Status lamps sit inside a motor's electronics chamber. One piece in the seam between the chamber's two metal halves must show their light on all four sides and keep out dust and water jets (IP65).

Heights are from the front half's rim at the corners:
- At the corners the closed seam runs from 0 to 2 mm.
- Within 22 mm of the middle of each side it runs from 1 to 4 mm, with a smooth change between 22 and 28 mm.
- The metal outline is 79.4 mm square with 5 mm corners. The chamber inside is 73.4 mm square with 16 mm corners.
- Four screw bosses, 5.8 mm across, cross the seam on a 71 mm square. They stop the halves metal to metal.

The metal may reach 80 °C. The seam is opened for service. We need 5,000 a year.

Light and sealing both have to come from one soft, clear piece that stands 80 °C. Translucent silicone does this, and a shut mould forms the stepped faces directly.

The bosses fix the closed gap, so the squeeze is moulded in. Each face stands 0.3 mm proud: 2.6 mm of free thickness closes to 2.0 at the corners, and 3.6 closes to 3.0 along the sides. That is 23 and 17 percent.

The outside follows the metal's 79.4 mm square. The inside is 69 mm square, so the strip is 5.2 mm wide along the sides and covers the whole rim. Its inner corners have a 12 mm radius, which leaves 3.4 mm of silicone inside each boss hole, 2 mm of it clamped between the metal faces. Water that follows a screw therefore still meets a seal.

The 5.9 mm holes slip over the bosses and hold the strip in place while the chamber is closed.

The model, in CadQuery:

```python
"""Light strip. Translucent, and the cover's gasket as well: drawn at its free thickness."""

import cadquery as cq

HALF = 40
CORNER_R = 5
STRIP_HALF = 39.7
BOSS_FOOT_D = 5.8
STRIP_T = 2
FRONT_STEP = 1
REAR_STEP = 2
STEP_FROM, STEP_TO = 22, 28
STRIP_INNER_HALF, STRIP_INNER_R, STRIP_SQUEEZE = 34.5, 12, 0.3
COVER_GRID = 71


def level(z):
    return cq.Workplane("XY", origin=(0, 0, z))


def stepped(corners, middle, start=STEP_FROM, end=STEP_TO, below=-20, reach=HALF + 8):
    """All that lies ahead of a seam which runs at one height round the corners and at another along the middle of each side."""

    def ahead(plane):
        return (
            cq.Workplane(plane)
            .moveTo(-reach, below)
            .lineTo(-reach, corners)
            .lineTo(-end, corners)
            .spline([(-start, middle)], tangents=[(1, 0), (1, 0)], includeCurrent=True)
            .lineTo(start, middle)
            .spline([(end, corners)], tangents=[(1, 0), (1, 0)], includeCurrent=True)
            .lineTo(reach, corners)
            .lineTo(reach, below)
            .close()
            .extrude(reach, both=True)
        )

    return ahead("XZ").union(ahead("YZ"))


height = STRIP_T + REAR_STEP + 2

opening = (
    level(-1)
    .rect(2 * STRIP_INNER_HALF, 2 * STRIP_INNER_HALF)
    .extrude(height)
    .edges("|Z")
    .fillet(STRIP_INNER_R)
)
bosses = (
    level(-1)
    .rarray(COVER_GRID, COVER_GRID, 2, 2)
    .circle(BOSS_FOOT_D / 2 + 0.05)
    .extrude(height)
)

strip = (
    level(-1)
    .rect(2 * STRIP_HALF, 2 * STRIP_HALF)
    .extrude(height)
    .edges("|Z")
    .fillet(CORNER_R)
    .cut(opening)
    .cut(bosses)
    .intersect(stepped(STRIP_T + STRIP_SQUEEZE, STRIP_T + REAR_STEP + STRIP_SQUEEZE))
    .cut(stepped(-STRIP_SQUEEZE, FRONT_STEP - STRIP_SQUEEZE))
)

result = strip
```
